- Four of these hold an equipment deck above the chassis of a mobile robot; 600 a year.
- Chassis top to deck underside: 115 mm.
- The chassis is 10 mm thick and the deck 2 mm. Both have 5.5 mm holes on the spacer's axis, reached from below and from above.
- The deck with its electronics weighs about 2.4 kg, and nothing else carries it.
- Worst load: a 3 g knock in any direction, or 18 N on each spacer at deck height.
- Once the frame above it is out, the deck must come off for service while the spacers stay on the chassis.

Each spacer is a plain 12 mm aluminium rod, turned to 115 mm so that all four are equally long and the deck lies flat. The ends have a 0.5 mm chamfer.

Both ends have an M5 thread, 12 mm deep. An M5 × 20 screw through the chassis and an M5 × 12 through the deck each reach 10 mm into it. With separate screws the deck lifts off and the spacers stay.

A 12 mm rod leaves 3.5 mm of wall round the thread and a broad foot on the chassis. Even if it stood free like a mast, 18 N at 115 mm would give 2.1 N m, or about 13 MPa at the threaded section. Strength doesn't set the diameter; the thread and the foot do.

The model, in OpenSCAD:

```openscad
// Deck spacer.

$fn = 96;
eps = 0.01;

PITCH = 0.8;  // ISO coarse thread, M5
CASTOR_H = 65;
CHASSIS_T = 10;  // thickness of the chassis
CHASSIS_Z = CASTOR_H + CHASSIS_T;
DECK_Z = 190;
SPACER_D = 12;

ROD_THREAD = 12;
d = SPACER_D;
length = DECK_Z - CHASSIS_Z;
m = 5;
edge = 0.5;  // chamfer at both ends

// Hole that starts at the origin and runs down z.
module hole(d, depth) {
    translate([0, 0, -depth])
        cylinder(d = d, h = depth + eps);
}

module blind_thread(m, depth) {
    hole(m, depth);
    hole(m - PITCH, depth + 4 * PITCH);
}

module rod() {
    rotate_extrude()
        polygon([
            [0, 0],
            [d / 2 - edge, 0],
            [d / 2, edge],
            [d / 2, length - edge],
            [d / 2 - edge, length],
            [0, length]
        ]);
}

difference() {
    rod();
    translate([0, 0, length])
        blind_thread(m, ROD_THREAD);
    rotate([180, 0, 0])
        blind_thread(m, ROD_THREAD);
}
```
